Design the piece that grips the end of a lift belt on a gantry robot and holds it without slip. The belt is an HTD 14M toothed belt, 115 mm wide, with its back on a flat steel bed and its teeth toward the clamp. On each side lies a steel strip 26 mm wide and 3.8 mm thick, inner edges 118 mm apart, which sets how far the belt is squeezed. The pull is 17 kN along the belt. A column limits the room to 112 mm from the belt's centre line. Fitters must be able to renew belts on site, in concrete dust. Each robot has four such ends, so 48 clamps are needed a year.

Squeezing alone would leave 17 kN to friction, which concrete dust makes uncertain, so the clamp meshes with the teeth. Ten grooves at 14 mm pitch make it 140 mm long and leave 1.7 kN for each tooth. The grooves are 10 mm wide and 6.4 mm deep with round floors, milled straight across, so the cutter runs out at both sides.

The plate is 170 mm wide, the span of the two strips, and 20 mm thick, which leaves 13.6 mm under a groove. Six 11 mm holes for M10 screws stand 69 mm from the centre line, so their edges clear the belt by 6 mm. Close to the belt, the screws bend the clamp little. They are of class 10.9, are tightened on the strips and hold by friction: 6 x 45 kN x 0.12 = 32 kN, nearly twice the pull.

S355 bar is ample for this, and 48 a year suit a simple milling fixture.

CAD program (build123d, mm):

```python
"""Lift belt clamp."""

from build123d import *

BELT_PITCH = 14
GROOVE_D, GROOVE_DEEP = 10, 6.4
CLAMP_TEETH = 10
CLAMP_T = 20
LIFT_CLAMP_W = 170
CLAMP_L, CLAMP_BOLT_X, CLAMP_BOLT_EDGE = CLAMP_TEETH * BELT_PITCH, (-42, 0, 42), 16
CLEARANCE = {3: 3.4, 4: 4.5, 6: 6.6, 8: 9, 10: 11, 12: 13.5, 16: 17.5, 20: 22}
UP, DOWN, RIGHT, LEFT, BACK, FRONT = (Vector(v) for v in ((0, 0, 1), (0, 0, -1), (1, 0, 0), (-1, 0, 0), (0, 1, 0), (0, -1, 0)))
LOW = (Align.CENTER, Align.CENTER, Align.MIN)
BOTH = (-1, 1)


def facing(at, out, x=None):
    """A place whose z points along out."""
    return Plane(origin=at, x_dir=x, z_dir=out).location


def row(length, pitch):
    count = round(length / pitch)
    return [(k - (count - 1) / 2) * pitch for k in range(count)]


def rounds(d, length, way, places, mode=Mode.ADD):
    with Locations(*[facing(at, way) for at in places]):
        Cylinder(d / 2, length, align=LOW, mode=mode)


def drill(d, depth, way, places):
    rounds(d, depth, way, places, Mode.SUBTRACT)


def brick(x, y, z, mode=Mode.ADD):
    """A box between (from, to) on each axis."""
    with Locations(tuple(sum(span) / 2 for span in (x, y, z))):
        Box(*[abs(span[1] - span[0]) for span in (x, y, z)], mode=mode)


def about(middle, size):
    return middle - size / 2, middle + size / 2


def flat_at(z, places):
    return [(*at, z) for at in places]


def clamp_bolts(width, rows=(0,)):
    return [(u, y + s * (width / 2 - CLAMP_BOLT_EDGE)) for y in rows for u in CLAMP_BOLT_X for s in BOTH]


width = LIFT_CLAMP_W

with BuildPart() as clamp:
    brick(about(0, CLAMP_L), about(0, width), (-CLAMP_T, 0))
    with BuildSketch(Plane.XZ):
        with Locations(*[(x, 0) for x in row(CLAMP_L, BELT_PITCH)]):
            SlotOverall(2 * GROOVE_DEEP, GROOVE_D, rotation=90)
    extrude(amount=width / 2, both=True, mode=Mode.SUBTRACT)
    drill(CLEARANCE[10], CLAMP_T, DOWN, flat_at(0, clamp_bolts(width)))

result = clamp.part
```
